Design the cover that houses a servo motor's drive, cools it and carries the cable connector. Depths run rearward from the cover's front corners.

Interfaces:
1. Motor: 79.4 mm square joint, stepping back 2 mm along the middle of each side, on a gasket. Four M3 x 20 screws on a 71 mm square enter bosses of 5.2 mm, which rise 1.5 mm past the joint and stop the cover.
2. Circuit board: 69 mm square with corners of 17.3 mm radius, rear face at 26.2 mm, M3 fixings on a 48 mm square.
3. Six transistors on that face, 0.7 mm high, in a row 48 x 6 mm centred 4 mm below the axis. A pad 0.7 mm thick when squeezed takes their heat.
4. Connector: 25.7 mm square flange, 51.5 mm above the axis, centred at 21.1 mm; 20 H11 opening, four M2.5 screws on a 19.8 mm square.

Total depth up to 40 mm. IP65, air at 40 °C. 5,000 a year.

The cover is a heat sink as well as a box, so it is aluminium. Posts, a pedestal and a raised connector block would waste much metal if milled from solid. A380 is die cast, with a slide for the block.

The pad works only if its gap is right. Four posts end at 26.2 mm and the 50 x 7.5 mm pedestal at 27.6 mm. That 1.4 mm step holds 0.7 mm of transistor and 0.7 mm of pad. Both levels are milled, and the step is held closely.

The floor is 2.7 mm thick, or 2.2 under a sunk field outside. The room narrows from 73.4 to 70 mm, so it leaves the die easily. The whole cover is 34 mm deep.

Outside, the rear part has 20.5 mm corners. These leave ledges at 16 mm for the screw heads, and a 20 mm screw then gets 5.5 mm of thread. Counterbores of 5.3 mm, 1.5 mm deep, centre the cover on the bosses.

CAD program (CadQuery, mm):

```python
"""Rear cover."""

from math import radians, tan
import cadquery as cq

HALF = 40
CORNER_R = 5
BODY_L = 136
STOCK = 0.5  # on cast faces that are machined
M3_CLEAR = 3.4
STRIP_HALF = 39.7
ROOM_HALF = 36.7
BOSS_D = 5.2
BOSS_H = 3.5
DRILL_PAST = 2
STRIP_AT = 100
STRIP_T = 2
REAR_STEP = 2
STEP_FROM, STEP_TO = 22, 28
COVER_AT = STRIP_AT + STRIP_T
COVER_L = BODY_L - COVER_AT
COVER_GRID, SKIRT_L, SKIRT_HALF, SCALLOP_AT, SCALLOP_FROM, SCALLOP_TO = 71, 16, 38.8, 10, 21, 30
DOME_HALF, DOME_END_HALF, DOME_R, DOME_EDGE = 38.9, 37.5, 20.5, 1
COVER_FLOOR, FLOOR_HALF, FLOOR_R = 31.3, 35, 18
FIELD_HALF, FIELD_R, FIELD_DEPTH, FIELD_TAB = 33.5, 16.5, 0.5, (9, 6)  # sunk field in the end face
PEDESTAL_W, PEDESTAL_L = 50, 7.5  # heat from the transistors enters here
POST_GRID, POST_D, POST_THREAD, POST_DRILL_PAST = 48, 6.5, 5.2, 0.8  # the circuit board stands on the cover, which touches the warm motor only at the four bosses
SWIVEL_AT, BLOCK_TOP, BLOCK_W, BLOCK_R, BLOCK_RIDGE = 123.1, 51.5, 25.2, 3, 0.4
BLOCK_HOLE, BASE_GRID, BASE_THREAD = 20, 19.8, 8  # the connector's flange: 20 H11, four M2.5 on 19.8 mm
BOARD_T = 1.6
CONTROL_AT, STANDOFF_L = 109, 16
POWER_AT = CONTROL_AT + BOARD_T + STANDOFF_L
POWER_REAR = POWER_AT + BOARD_T
FET_T = 0.7
FET_Y = -4
PAD_GAP = 0.7
POST_AT = POWER_REAR - COVER_AT
PEDESTAL_AT = POST_AT + FET_T + PAD_GAP


def level(z):
    return cq.Plane((0, 0, z), (1, 0, 0), (0, 0, 1))


def facing_front(z):
    return cq.Plane((0, 0, z), (1, 0, 0), (0, 0, -1))


def on_grid(plane, grid, tool):
    """Copies of a solid on the four corners of a square."""
    return cq.Workplane(plane).rarray(grid, grid, 2, 2).eachpoint(lambda loc: tool.moved(loc), True)


def square(z, half, corner):
    return cq.Sketch().rect(2 * half, 2 * half).vertices().fillet(corner).moved(cq.Location((0, 0, z)))


def stepped(corners, middle, start=STEP_FROM, end=STEP_TO, below=-20, reach=HALF + 8):
    """All that lies ahead of a seam which runs at one height round the corners and at another along the middle of each side."""
    along_y, along_x = [
        cq.Workplane(plane)
        .moveTo(-end, corners)
        .lineTo(-reach, corners)
        .lineTo(-reach, below)
        .lineTo(reach, below)
        .lineTo(reach, corners)
        .lineTo(end, corners)
        .spline([(start, middle)], tangents=[(-1, 0), (-1, 0)], includeCurrent=True)
        .lineTo(-start, middle)
        .spline([(-end, corners)], tangents=[(-1, 0), (-1, 0)], includeCurrent=True)
        .close()
        .extrude(reach, both=True)
        for plane in ("XZ", "YZ")
    ]
    return along_y.union(along_x) if middle > corners else along_y.intersect(along_x)


def tapped(d, pitch, length, past=DRILL_PAST, point=140):
    """A blind tapped hole from z = 0 along -Z: the thread, and the tap drill beyond it."""
    drill_r = (d - pitch) / 2
    depth = length + past
    return (
        cq.Workplane("XZ")
        .polyline([
            (0, 0),
            (d / 2, 0),
            (d / 2, -length),
            (drill_r, -length),
            (drill_r, -depth),
            (0, -depth - drill_r / tan(radians(point / 2))),
        ])
        .close()
        .revolve(360, (0, 0), (0, 1))
        .val()
    )


def block_plane(height):
    """A plane across the swivel's axis, on the cover, looking up."""
    return cq.Plane((0, height, SWIVEL_AT - COVER_AT), (1, 0, 0), (0, 1, 0))


def cover_room():
    room = (
        cq.Workplane()
        .placeSketch(square(-1, ROOM_HALF + 0.06, FLOOR_R), square(COVER_FLOOR, FLOOR_HALF, FLOOR_R))
        .loft(ruled=True)
        .edges(">Z")
        .fillet(1.2)
    )
    pedestal = (
        cq.Workplane("XY", origin=(0, FET_Y, PEDESTAL_AT - STOCK))
        .placeSketch(cq.Sketch().rect(PEDESTAL_W, PEDESTAL_L).vertices().fillet(2))
        .extrude(COVER_FLOOR - PEDESTAL_AT + 1, taper=-4)
    )
    post_h = COVER_FLOOR - POST_AT + STOCK
    posts = on_grid(level(COVER_FLOOR - post_h), POST_GRID, cq.Solid.makeCone(POST_D / 2, POST_D / 2 + 0.35, post_h))
    leads = on_grid(level(POST_AT - 1), POST_GRID, cq.Solid.makeCone(1.25, 0.98, 5))  # leads for the tap drill
    return room.cut(pedestal).cut(posts).union(leads)


def block_section(height, half, corner):
    """The block's square, with a ridge up the middle of its left and right sides."""
    axis = SWIVEL_AT - COVER_AT
    points = [(half, -half), (half + BLOCK_RIDGE, 0), (half, half), (-half, half), (-half - BLOCK_RIDGE, 0), (-half, -half)]
    outline = cq.Wire.makePolygon([cq.Vector(x, height, axis - y) for x, y in points], close=True)
    face = cq.Face.makeFromWires(outline)
    return face.fillet2D(corner, [v for v in face.Vertices() if abs(v.Center().z - axis) > 1]).outerWire()


def cover_block():
    return cq.Solid.makeLoft(
        [
            block_section(FLOOR_HALF + 0.4, BLOCK_W / 2 + 0.2, BLOCK_R + 0.2),
            block_section(BLOCK_TOP + STOCK, BLOCK_W / 2 - 0.1, BLOCK_R - 0.1),
        ],
        True,
    )


def end_field():
    tab_w, tab_l = FIELD_TAB
    plane = level(COVER_L - FIELD_DEPTH)
    tab = (
        cq.Workplane(plane)
        .polyline([
            (-tab_w, FIELD_HALF - tab_l),
            (tab_w, FIELD_HALF - tab_l),
            (tab_w + 5, FIELD_HALF + 1),
            (-tab_w - 5, FIELD_HALF + 1),
        ])
        .close()
        .extrude(1)
    )
    return (
        cq.Workplane(plane)
        .rect(2 * FIELD_HALF, 2 * FIELD_HALF)
        .extrude(1)
        .edges("|Z")
        .fillet(FIELD_R)
        .cut(tab)
        .edges("|Z")
        .filter(lambda e: e.Center().y > FIELD_HALF - tab_l - 1 and abs(e.Center().x) < FIELD_HALF - FIELD_R - 0.5)
        .fillet(2)
    )


def cover_casting():
    """The rear cover as it leaves the die."""
    skirt = (
        cq.Workplane()
        .placeSketch(square(0, STRIP_HALF, CORNER_R), square(SKIRT_L, SKIRT_HALF, CORNER_R - 0.9))
        .loft(ruled=True)
        .intersect(stepped(SKIRT_L + 0.001, SCALLOP_AT, SCALLOP_FROM, SCALLOP_TO))
    )
    dome = (
        cq.Workplane()
        .placeSketch(square(0, DOME_HALF, DOME_R), square(COVER_L, DOME_END_HALF, DOME_R))
        .loft(ruled=True)
        .edges(">Z")
        .fillet(DOME_EDGE)
    )
    block_core = cq.Solid.makeCone(BLOCK_HOLE / 2 - 0.9, BLOCK_HOLE / 2 - 0.25, 20).moved(block_plane(BLOCK_TOP - 19).location)
    corner_core = cq.Solid.makeCone(M3_CLEAR / 2 - 0.45, M3_CLEAR / 2 - 0.1, SKIRT_L + 1)
    return (
        skirt.union(dome)
        .union(cover_block())
        .cut(stepped(0, REAR_STEP))
        .cut(cover_room())
        .cut(end_field())
        .cut(block_core)
        .cut(on_grid(level(-0.5), COVER_GRID, corner_core))
    )


pedestal_facing = (
    cq.Workplane("XY", origin=(0, FET_Y, PEDESTAL_AT))
    .rect(PEDESTAL_W + 2, PEDESTAL_L + 2)
    .extrude(-1)
)
post_facing = cq.Workplane(facing_front(POST_AT)).rarray(POST_GRID, POST_GRID, 2, 2).circle(POST_D / 2 + 1).extrude(1)
block_facing = cq.Workplane(block_plane(BLOCK_TOP)).rect(BLOCK_W + 2, BLOCK_W + 2).extrude(2)
block_bore = cq.Workplane(block_plane(BLOCK_TOP)).circle(BLOCK_HOLE / 2).extrude(-(BLOCK_TOP - FLOOR_HALF + 1.5))

cover = (
    cover_casting()
    .cut(pedestal_facing)
    .cut(post_facing)
    .cut(on_grid(facing_front(POST_AT), POST_GRID, tapped(3, 0.5, POST_THREAD, POST_DRILL_PAST)))
    .copyWorkplane(cq.Workplane(facing_front(0)))
    .rarray(COVER_GRID, COVER_GRID, 2, 2)
    .cboreHole(M3_CLEAR, BOSS_D + 0.1, BOSS_H - STRIP_T, SKIRT_L + 1)
    .cut(block_facing)
    .cut(block_bore)
    .cut(on_grid(block_plane(BLOCK_TOP), BASE_GRID, tapped(2.5, 0.45, BASE_THREAD)))
)

result = cover
```
